- Central body of a spraying quadcopter. Datum: ground midway between rotors; nose −x, z up, mm.
- Arms: level Ø24 shanks, 36 long, shoulders at (−138, ±88, 268) and (127, ±77, 277), pointing 31° ahead of and 35° behind ±y. Each lifts 49 N, up to 303 outboard of its shoulder. Two M3 screws enter each shank from above, 8 inboard of its shoulder, 14° ahead and 30° aft of vertical.
- Legs: Ø29 sockets, 24 long, shoulders at (5, ±69, 248), leaning in 27°, each cross-pinned Ø3 from outboard, 14 up from its shoulder; 132 N each in a hard landing.
- Deck, z 293: two 169 × 56 packs at y ±41; shell feet at (−119, ±39), (−82, ±48), spine foot (84, 0); bracket feet (−80, ±27).
- Inside: board facing down at z 283, holes at x 14 and 84, y ±25, serviced from below.
- Underside, z 250: sealed cover; sprayer on M3 at x −34 and 63, y ±41, 50 N down.
- Nose, x −141: stay on M3 at y ±15, z 273.
- Rain, overspray. 60 a year.

Six sockets pointing six ways, plus bosses inside a closed box, would need a mould with many side actions. At 60 a year I sinter it in PA12.

The box is 43 mm deep, with 2.5 mm floor and deck and 3 mm side walls. A 202 × 62 mm hatch gives access to the board. Arm sockets are bored 24.2 mm for a bond; webs tie them to floor and deck. Where the front socket narrows to 31 mm, 49 N × 315 mm = 15.4 N m on a 31/24.2 mm ring gives about 8 MPa, before screw holes.

The hatch cuts the floor between the legs. A 4 mm bulkhead therefore joins both leg bosses to walls, floor and deck, with a 14 mm wide tie bridging the hatch and a window for cables. Kerbs 3 mm high keep water on the deck out of the cable openings.

Nylon is strong enough here but not stiff. Arm vibration must be measured on the first frame.

The model, in build123d:

```python
"""Core frame."""

import math
from build123d import *

SIDES = (1, -1)
X, Y, Z = Vector(1, 0, 0), Vector(0, 1, 0), Vector(0, 0, 1)
GLUE, PLAY, LEAD = 0.2, 0.25, 0.5  # bond gap on the diameter, play of printed pieces, lead-in chamfer
M3_CLEAR = 3.4
M3_INSERT = 4
INSERT_L = 5
PILOT, CLEAR, BOSS = 2.3, 3.2, 7.5  # tapping screw 2.9
GASKET_GAP = 1.4
GASKET_W = 2
GASKET_INSET = 1.3
FLANGE_W = 4.6
BELLY_Z = 250
DECK_Z = 293
NOSE_X = -141
TAIL_X = 122
BODY_Y, SPINE_Y = 63, 12.5
FRAME_WALL, SHELL_WALL = 2.5, 2
NOSE_CORNERS = [(NOSE_X, 37, 16), (-110, BODY_Y, 34)]
HULL_PLAN = [*NOSE_CORNERS, (100, BODY_Y, 24), (TAIL_X, 36, 14)]
HATCH_X, HATCH_Y, HATCH_LAP = (-110, 92), 31, FLANGE_W
HATCH_EARS = [(x, s * (HATCH_Y + 6)) for x in (-45, 27) for s in SIDES]
HATCH_SCREWS = [*((x, s * 20) for x in (HATCH_X[0] - 6, HATCH_X[1] + 6) for s in SIDES), *HATCH_EARS]
BELLY_MOUNTS = [(x, s * 41) for x in (-34, 63) for s in SIDES]
SHELL_FEET = [(x, s * y) for x, y in ((-119, 39), (-82, 48)) for s in SIDES]
SPINE_SCREW_X = 84
SHELL_Z = DECK_Z + GASKET_GAP
DECK_OPENINGS, KERB_T, KERB_H = [(-69, -56, 40), (-114, -104, 26)], 1.4, 3  # battery leads, avionics loom: x from, x to, half width
LEG_WEB_T, LEG_TIE_W, LEG_TIE_Z, LEG_WINDOW_Y, LEG_BEAM_Z = 4, 14, (253.3, 258), 26, 283  # bulkhead between the leg bosses
NOSE_MOUNT_Y, NOSE_MOUNT_Z = 15, 273
POWER_AT = (49, 0, 283)
POWER_HOLES = [(a * 35, b * 25) for a in SIDES for b in SIDES]
BRACKET_SCREWS = [(-80, s * 27) for s in SIDES]
FRONT = dict(tip=(-294, 348, 268), heading=121, length=273, lean=7, twist=2, roll=-8, stub=35, stow=-9)
REAR = dict(tip=(295, 317, 277), heading=55, length=263, lean=0, twist=-5, roll=8, stub=31.5, stow=30)
ARMS = [("front right", FRONT, 1, 37), ("front left", FRONT, -1, 8), ("rear left", REAR, -1, 26), ("rear right", REAR, 1, -22)]  # side, blades' heading
SHANK_D, SHANK_Z, STUB_Z, FORK_SCREW_Z, FORK_SCREW_SEAT, FORK_SCREW_SPREAD = 24, -66, -30, -38, 14.5, 22
LEG_X = 5
TRACK = 378
SPLAY = 27
FOOT_D = 26
LEG_BOSS_Z = (264, 297)
LEG_BOSS_D = 37
LEG_PIN_Z = 278
SOCKET_OUT = [(28, 244), (30, 245), (30, 258), (27.6, 258), (27.6, 261), (34, 261), (34, LEG_BOSS_Z[0]), (29, LEG_BOSS_Z[0]), (29, 287.5), (28, 288)]


def sin(degrees):
    return math.sin(math.radians(degrees))


def cos(degrees):
    return math.cos(math.radians(degrees))


def on(point, z_dir=Z, x_dir=None):
    """A place at a point, with its z along z_dir."""
    return Plane(origin=Vector(point), x_dir=x_dir, z_dir=z_dir).location


def spot(place, *point):
    """A point of a place, in the product's frame."""
    return (place * Pos(*point)).position


def way(place, direction=Z):
    """A direction of a place, in the product's frame."""
    return spot(place, *direction) - place.position


def arm_places(arm, side, blades):
    """Hinge, pod, motor and rotor of one arm."""
    tip = Vector(arm["tip"][0], side * arm["tip"][1], arm["tip"][2])
    out = Vector(cos(arm["heading"]), side * sin(arm["heading"]), 0)
    fold = Z.cross(out) * (side if arm is REAR else -side) * cos(arm["roll"]) + Z * sin(arm["roll"])
    pod = on(tip, Z, out) * Rot(side * arm["twist"], 0, 0)
    motor = pod * Rot(0, -arm["lean"], 0)
    return on(tip - out * arm["length"], out, fold), pod, motor, motor * Rot(0, 0, blades - side * arm["heading"])


HINGES, PODS, MOTORS, ROTORS = zip(*(arm_places(*arm[1:]) for arm in ARMS))
FORK_HOLES = [Rot(0, 0, s * FORK_SCREW_SPREAD) for s in SIDES]
FORK_SCREWS = [h * turn * on((0, s * FORK_SCREW_SEAT, FORK_SCREW_Z), Y * s) for h in HINGES for s in SIDES if way(h, Y * s).Z > 0 for turn in FORK_HOLES]
LEGS = [on((LEG_X, s * TRACK / 2, FOOT_D / 2), (0, -s * sin(SPLAY), cos(SPLAY)), X) for s in SIDES]
ADD = Mode.ADD
CUT = Mode.SUBTRACT


def outline(corners, inset=0):
    """A sketch through corners, rounded where they carry a radius."""
    with BuildSketch(mode=Mode.PRIVATE) as sketch:
        Polygon(*[c[:2] for c in corners], align=None)
        for u, v, radius in (c for c in corners if len(c) == 3 and c[2]):
            fillet(sketch.vertices().sort_by_distance((u, v, 0))[0], radius)
        if inset:
            offset(amount=-inset)
    return sketch.sketch.face()


def mirrored(half):
    """The corners of an outline that is symmetric about its u axis."""
    return [*half, *((c[0], -c[1], *c[2:]) for c in reversed(half))]


def oblong(u0, u1, v0, v1, radius=0):
    return outline([(u0, v0, radius), (u1, v0, radius), (u1, v1, radius), (u0, v1, radius)])


def pad(sketch, low, high, plane=Plane.XY, mode=ADD):
    """Extrudes a sketch between two heights over a plane."""
    add(Solid.extrude(plane.offset(low) * sketch, plane.z_dir * (high - low)), mode=mode)


def block(x0, x1, y0, y1, z0, z1, radius=0, mode=ADD):
    pad(oblong(x0, x1, y0, y1, radius), z0, z1, mode=mode)


def slab(length, width, z0, z1, radius=0, mode=ADD):
    """A block centred on the z axis."""
    block(-length / 2, length / 2, -width / 2, width / 2, z0, z1, radius, mode)


def boss(d, z0, z1, at=((0, 0),), plane=Plane.XY, mode=ADD):
    add([Solid.make_cylinder(d / 2, z1 - z0, Plane(plane.from_local_coords((u, v, z0)), plane.x_dir, plane.z_dir)) for u, v in at], mode=mode)


def bore(d, z0, z1, at=((0, 0),), plane=Plane.XY):
    boss(d, z0, z1, at, plane, CUT)


def turned(outside, inside=None, mode=ADD):
    """Revolves rows of (diameter, z) about z."""
    rows = [*outside, *reversed(inside or [(0, outside[0][1]), (0, outside[-1][1])])]
    rows = [r for k, r in enumerate(rows) if r[0] or rows[k - 1][0] or rows[(k + 1) % len(rows)][0]]
    add(Solid.revolve(Plane.XZ * outline([(d / 2, z) for d, z in rows]), 360, Axis.Z), mode=mode)


def socket(d, mouth, floor):
    """A blind bore along z with a lead-in at its mouth."""
    turned([(d + 2 * LEAD, mouth), (d, mouth + math.copysign(LEAD, floor - mouth)), (d, floor)], mode=CUT)


def band(plan, inset, width):
    """A strip of even width round a plan, which is a function of its inset."""
    return (plan(inset) - plan(inset + width)).face()


def hatch_plan(inset):
    lap = HATCH_LAP - inset
    return oblong(HATCH_X[0] - lap, HATCH_X[1] + lap, -HATCH_Y - lap, HATCH_Y + lap, 6 + lap)


floor, ceiling = BELLY_Z + FRAME_WALL, DECK_Z - FRAME_WALL
with BuildPart() as frame:
    pad(outline(mirrored(HULL_PLAN)), BELLY_Z, DECK_Z)
    fillet(frame.edges().group_by(Axis.Z)[0], 5)
    pad(outline(mirrored(HULL_PLAN), FRAME_WALL + 0.5), floor, ceiling, mode=CUT)
    for x in (-100, 96):  # cross ribs between the arm sockets
        block(x - 1.5, x + 1.5, 2 - BODY_Y, BODY_Y - 2, ceiling - 9, ceiling)
    with Locations((LEG_X + LEG_WEB_T / 2, 0)):  # the bulkhead joins both leg bosses to walls, floor and deck, and ties them over the hatch
        block(-LEG_WEB_T, 0, 2 - BODY_Y, BODY_Y - 2, floor, ceiling)
        block(-LEG_TIE_W, 0, 2 - BODY_Y, BODY_Y - 2, floor, LEG_TIE_Z[1])
        block(-LEG_TIE_W, 0, -HATCH_Y, HATCH_Y, floor, LEG_TIE_Z[0], mode=CUT)
        pad(oblong(-LEG_WINDOW_Y, LEG_WINDOW_Y, LEG_TIE_Z[1], LEG_BEAM_Z, 5), -LEG_WEB_T, 0, Plane.YZ, CUT)
    for hinge, (_, arm, _, _) in zip(HINGES, ARMS):
        with Locations(on(hinge.position, way(hinge), Z)):  # web from each stub to floor and deck
            block(floor - 1 - arm["tip"][2], ceiling + 1 - arm["tip"][2], -4, 4, SHANK_Z - 10, SHANK_Z - 5)
        with Locations(hinge):
            turned([(arm["stub"], SHANK_Z - 12), (arm["stub"], SHANK_Z + 10), (31, STUB_Z - 12), (31, STUB_Z)])
            socket(SHANK_D + GLUE, STUB_Z, SHANK_Z - 0.5)
            bore(17, SHANK_Z - 14, SHANK_Z)
    with Locations(*FORK_SCREWS):
        bore(M3_CLEAR, -4, 0)
        bore(6.4, 0, 4)
    with Locations(*LEGS):
        turned([(LEG_BOSS_D, LEG_BOSS_Z[0]), (LEG_BOSS_D, LEG_BOSS_Z[1] - 3), (LEG_BOSS_D - 6, LEG_BOSS_Z[1])])
        bore(LEG_BOSS_D + 1, LEG_BOSS_Z[0] - 20, LEG_BOSS_Z[0])
        socket(SOCKET_OUT[-2][0] + GLUE, LEG_BOSS_Z[0], SOCKET_OUT[-1][1] + 0.5)
        bore(M3_CLEAR, -LEG_BOSS_D / 2 - 1, LEG_BOSS_D / 2 + 1, [(0, LEG_PIN_Z)], Plane.XZ)
    block(*HATCH_X, -HATCH_Y, HATCH_Y, BELLY_Z, floor, 6, CUT)
    pad(band(hatch_plan, GASKET_INSET - PLAY, GASKET_W + 2 * PLAY), BELLY_Z, BELLY_Z + GASKET_GAP, mode=CUT)
    boss(BOSS, floor, BELLY_Z + 10, HATCH_SCREWS)
    bore(PILOT, BELLY_Z, BELLY_Z + 8.5, HATCH_SCREWS)
    boss(9, floor, BELLY_Z + 8, BELLY_MOUNTS)
    bore(M3_INSERT, BELLY_Z, BELLY_Z + INSERT_L + 1, BELLY_MOUNTS)
    posts = [(POWER_AT[0] + x, y) for x, y in POWER_HOLES]
    boss(BOSS - 0.5, POWER_AT[2], ceiling, posts)
    bore(PILOT, POWER_AT[2], POWER_AT[2] + 8.6, posts)
    boss(BOSS, DECK_Z - 10, ceiling, SHELL_FEET + BRACKET_SCREWS)
    bore(PILOT, DECK_Z - 8.7, DECK_Z, SHELL_FEET + BRACKET_SCREWS)
    bore(CLEAR, ceiling, DECK_Z, [(SPINE_SCREW_X, 0)])
    for x0, x1, y in DECK_OPENINGS:
        block(x0 - KERB_T, x1 + KERB_T, -y - KERB_T, y + KERB_T, DECK_Z, DECK_Z + KERB_H, 3 + KERB_T)
        block(x0, x1, -y, y, ceiling, DECK_Z + KERB_H, 3, CUT)
    with Locations((-27, 0), (57, 0)):  # locate the spine
        slab(6, 2 * (SPINE_Y - SHELL_WALL - PLAY), DECK_Z, SHELL_Z + 1.5, 2)
    mounts = [(s * NOSE_MOUNT_Y, NOSE_MOUNT_Z) for s in SIDES]
    boss(9, NOSE_X + 1, NOSE_X + 9, mounts, Plane.YZ)
    bore(M3_INSERT, NOSE_X, NOSE_X + INSERT_L + 2, mounts, Plane.YZ)

result = frame.part
```
